- Purpose: keep the dirt thrown up by a carrier's drive wheel out of the electrical bay above the floor plate.
- Datum: top of the floor plate, above the axle; y measured outward from the carrier's centre line.
- Wheel: 150 mm diameter, from y = 215 to 265. Its top stands 14 mm above the datum and can rise 6 mm more. It must slide off outward.
- Floor plate: 6 mm mild steel with a notch 128 mm long, from y = 210 out to the open edge at y = 286.
- Side cover: inside face at y = 297, slanting in to y = 289 between 29 and 37 mm above the datum.
- Lamp: its underside is 36 mm above the datum, outside y = 280.
- Lengthwise, a frame post begins 95 mm ahead and an aerial base 83 mm behind.
- Load: grit and drips only.
- Quantity: 240 a year.

A shallow pan turned upside down does most of this with one blank and three bends. The fourth side stays open, so the wheel comes off sideways without touching the guard. The side cover stands in for it, but not tightly: a slit of 2 to 3 mm stays open round the guard's edge, and beside the guard the plate ends 11 mm short of the cover. What the tyre throws straight up is stopped; grit, fine dust and spray can still get into the bay by these gaps, so the guard alone misses its purpose. The side cover must have soft sponge strip stuck to its inside: 4 mm thick where it meets the guard's edge, and 15 mm thick along the plate's edge ahead of and behind the guard. The strip comes off with the cover, so the wheel's way out stays free.

The pan is 136 × 88 × 29 mm in 2 mm S235, which welds to the floor plate. Its walls stand just outside the notch, on solid plate; only the last 8 mm of the two end walls run out past the plate's edge and stay unwelded. Inside, the roof is 27 mm above the plate: 13 mm over the tyre at rest and 7 mm when the wheel is fully up. The inner wall is also 7 mm from the tyre. The outside height leaves 7 mm to the lamp and about 2 mm to the cover's slant.

The blank is laser-cut. The walls stop 6 mm short of the two closed corners, so they bend without tearing; sealer fills those openings after welding. The shape is symmetrical front to back, so one part serves both wheels.

CAD program (build123d, mm):

```python
"""Wheel guard. Welded upside down over a wheel's notch, open toward the side cover; the sealer in its corners is not drawn.
The origin is the middle of the roof's outer face, 29 above the floor plate and 250 from the carrier's centre line; as fitted, z points down and y outward."""

from build123d import *

GUARD = (136, 88, 29)
GUARD_T = 2


def channel(half, web, tips):
    return [(-half, tips), (-half, web), (half, web), (half, tips)]


def bent_section(line, t, radius=None):
    """Sheet of thickness t along a middle line, upright in XZ; the inside radius is t unless given."""
    with BuildSketch(Plane.XZ) as section:
        with BuildLine():
            FilletPolyline(*line, radius=(radius or t) + t / 2)
        trace(line_width=t)
    return section.sketch


PAN_CORNER = 6


def pan(length, width, height, t, open_side=False):
    """Four walls bent up from a floor, or three with the side at +y open."""
    across, end = channel((width - t) / 2, t / 2, height), width / 2 - PAN_CORNER
    if open_side:
        across, end = [*across[:2], (width / 2, t / 2)], width / 2
    with BuildPart() as part:
        extrude(Pos(0, end, 0) * bent_section(channel((length - t) / 2, t / 2, height), t), amount=end + width / 2 - PAN_CORNER, dir=(0, -1, 0))
        extrude(Rot(0, 0, 90) * bent_section(across, t), amount=length / 2 - PAN_CORNER, both=True)
    return part.part


result = pan(*GUARD, GUARD_T, open_side=True)
```
